Two depth cameras look out of the front of a cleaning robot, one ahead and one at the floor. Design the housing that holds both on the robot's 4 mm plastic shield, 300 a year, indoors with some splashing.

Positions are (y, z): y back from the robot's nose, z up from the floor, all on the middle plane.
- The shield's face runs straight from (69, 692) to (83, 790).
- Its window is 90 mm wide from z 701 to 730, widening to 104 mm at z 783.
- Front camera: 86 × 26 mm with round ends, 22 mm deep, front centre at (61, 767), aimed 17° up.
- Floor camera: 80 × 20 mm with round ends, 16 mm deep, front centre at (58, 705), aimed 42° down.
- Each camera has two M3 threads in its back, 45 mm apart, and a plug between them. Round its front, a 3 mm wide rim stands out another 1.5 mm.
- The shield has 4 mm holes at z 772, 63 mm each side of the middle.
- A water spout passes above z 797.

Two cameras at 17° up and 42° down give a wedge with two front faces, one square to each line of sight. Pockets in two directions plus screw bosses would need a mould with slides, which 300 a year doesn't justify. I print it in PA12 and paint it.

The body is a 2 mm shell, open toward the shield. Each camera sits in a cup with 0.3 mm of play all round and a 3 mm floor. The floor has two 3.4 mm holes for the camera's screws and a 20 × 10 mm slot for its plug. The front camera's cup falls 17° toward that slot, so water that ran into the 0.3 mm gap would reach the plug. I therefore have the gap closed all round with a bead of neutral silicone once the camera is screwed in. The bead has to be cut before that camera comes out. The cups pass back through the shield's window, so the bezel juts out by only about 27 mm. The floor camera's cup meets the shield's face at z 700.9, which would overlap the window's lower edge by 0.1 mm. The cup's wall is 1.3 mm, too thin to trim, so I ask the shield's designer to start the window at z 700 instead of 701. That leaves a gap of 0.9 mm, and the bezel, which reaches down to z 692, still covers the edge.

Two 8 mm bosses stand over the shield's holes. They take 3.5 mm tapping screws from behind, in holes 11 mm deep, so no screw shows in front. The top ends at z 790, which leaves 7 mm under the spout.

CAD program (build123d, mm):

```python
"""Bezel."""

import math
from build123d import *

X, Y, Z = Vector(1, 0, 0), Vector(0, 1, 0), Vector(0, 0, 1)
SIDES = (-1, 1)
CLEAR = {2.5: 2.9, 3: 3.4, 4: 4.5, 5: 5.5, 6: 6.6, 8: 9}  # clearance holes by thread


def seat(point, way, across=None):
    """A place whose z looks along way: where a screw's head bears, or a part stands."""
    return Location(Plane(origin=point, z_dir=way, x_dir=across))


def both(point):
    """A point and its twin on the other side of the robot."""
    return [Vector(s * Vector(point).X, Vector(point).Y, Vector(point).Z) for s in SIDES]


def twins(place):
    """A seat and its mirror image, the left one first."""
    return [seat(p, w) for p, w in zip(both(place.position), both(Plane(place).z_dir))]


def paired(places):
    """Seats on the right, each with its twin."""
    return [twin for place in places for twin in twins(place)]


def within(frames, places):
    """The same seats in each of several frames."""
    return [frame * place for frame in frames for place in places]


def facet(a, b, c, out):
    """The plane through three corners of a cover, looking toward out."""
    a, b, c = Vector(a), Vector(b), Vector(c)
    normal = (b - a).cross(c - a).normalized()
    return Plane(origin=a, x_dir=b - a, z_dir=normal if normal.dot(Vector(out)) > 0 else -normal)


def on(plane, x=None, y=None, z=None):
    """The point of a plane that has the two given coordinates."""
    known = Vector(x or 0, y or 0, z or 0)
    free = X if x is None else Y if y is None else Z
    return known + free * ((plane.origin - known).dot(plane.z_dir) / free.dot(plane.z_dir))


WALL = 4  # formed ABS
SHOULDER_Z = 791
FACE_Y = 26
CREST = (141, 83, SHOULDER_Z)
WAIST = (49, FACE_Y, 383)
BREAST = facet(CREST, both(CREST)[0], WAIST, -Y)
BEZEL_TOP, BEZEL_NOSE, BEZEL_FOOT = (80, 68, 790), (44, 46, 718), (52, 692)
BEZEL_ROOT_X = 90
BEZEL_FACE = Plane(origin=(0, *BEZEL_NOSE[1:]), x_dir=X, z_dir=facet(BEZEL_TOP, both(BEZEL_TOP)[0], BEZEL_NOSE, -Y).z_dir)
BEZEL_HEEL = on(BREAST, x=0, z=BEZEL_FOOT[1])
BEZEL_UNDER = Plane(origin=(BEZEL_HEEL + BEZEL_FACE.origin) / 2, x_dir=X, z_dir=facet(BEZEL_NOSE, both(BEZEL_NOSE)[0], BEZEL_HEEL, -Y).z_dir)
CAMERA_SIZES = {"front": (86, 26, 22), "floor": (80, 20, 16)}  # long, high, deep
CAMERA_AT = {"front": Location(BEZEL_FACE) * Pos(0, 51, 0), "floor": Location(BEZEL_UNDER)}
BEZEL_SCREWS = paired([seat(on(BREAST.offset(-WALL), x=63, z=772), -BREAST.z_dir)])
CAMERA_HOLES = {name: [seat((x, 0, -size[2] - 3), -Z) for x in (-22.5, 22.5)] for name, size in CAMERA_SIZES.items()}


def disc(d, u=0, v=0):
    return Pos(u, v) * Face(Wire.make_circle(d / 2))


def stadium(length, width, u=0, v=0, turn=0):
    with BuildSketch(mode=Mode.PRIVATE) as sketch:
        SlotOverall(length, width, rotation=turn)
    return Pos(u, v) * sketch.sketch.face()


def pad(plane, face, start, end, mode=Mode.ADD):
    """Extrudes a sketch along the plane's z from start to end."""
    plane = (plane if isinstance(plane, Plane) else Plane(plane)).offset(start)
    return extrude(plane * face, amount=abs(end - start), dir=plane.z_dir * math.copysign(1, end - start), mode=mode)


def pocket(plane, face, start, end):
    return pad(plane, face, start, end, Mode.SUBTRACT)


def rod(d, start, end, place=Location(), mode=Mode.ADD):
    return pad(place, disc(d), start, end, mode)


def drill(places, d, depth=20, above=0):
    """Holes under seats."""
    add([p * Pos(0, 0, -depth) * Solid.make_cylinder(d / 2, depth + above) for p in places], mode=Mode.SUBTRACT)


def hull(planes, inset=0, radius=0, twin=True):
    """The body that lies behind all the facets (and their twins on the left), inset from them, with its creases rounded."""
    planes = list(planes)
    if twin:
        planes += [Plane(origin=both(p.origin)[0], z_dir=both(p.z_dir)[0]) for p in planes if abs(p.z_dir.X) > 1e-6]
    body = Solid.make_box(1400, 1600, 1600, Plane(origin=(-700, -300, -300)))
    for plane in planes:
        body = body.split(plane.offset(-(radius or inset)), Keep.BOTTOM)
    return swollen(body, radius - inset) if radius else body


def swollen(core, by):
    """A body grown on all sides, which rounds its creases."""
    return core.solid().offset_3d([], by, kind=Kind.ARC)


def wall_at(x=None, y=None, z=None, out=1):
    """A facet square to one axis."""
    way = X if x is not None else Y if y is not None else Z
    return Plane(origin=(x or 0, y or 0, z or 0), z_dir=way * out)


def behind(plane, depth=0):
    """A facet turned round: what lies in front of the plane is kept."""
    return Plane(origin=plane.offset(-depth).origin, z_dir=-plane.z_dir)


def camera_outline(name, by=0):
    length, height, _ = CAMERA_SIZES[name]
    return stadium(length + 2 * by, height + 2 * by)


root, heel = on(BREAST, x=BEZEL_ROOT_X, z=BEZEL_TOP[2]), on(BREAST, x=BEZEL_FOOT[0], z=BEZEL_FOOT[1])
facets = [BEZEL_FACE, BEZEL_UNDER, facet(root, heel, BEZEL_NOSE, X), wall_at(z=BEZEL_TOP[2])]
with BuildPart() as bezel:
    add(outside := hull([*facets, behind(BREAST)]))
    add(hull([*facets, behind(BREAST, 10)], 2), mode=Mode.SUBTRACT)
    for place in BEZEL_SCREWS:
        add(rod(8, -WALL - 30, -WALL, place, Mode.PRIVATE) & outside)
    for name, place in CAMERA_AT.items():
        depth, holes = CAMERA_SIZES[name][2], within([place], CAMERA_HOLES[name])
        pad(place, camera_outline(name, 1.6), -depth - 3, -1)  # a cup for each camera
        pocket(place, camera_outline(name, 0.3), -depth, 2)  # round the front camera, silicone closes the gap
        pocket(place, stadium(20, 10), -depth - 3, 0)  # for the plug
        drill(holes, CLEAR[3], 4)
    drill(BEZEL_SCREWS, 2.8, 15)

result = bezel.part
```
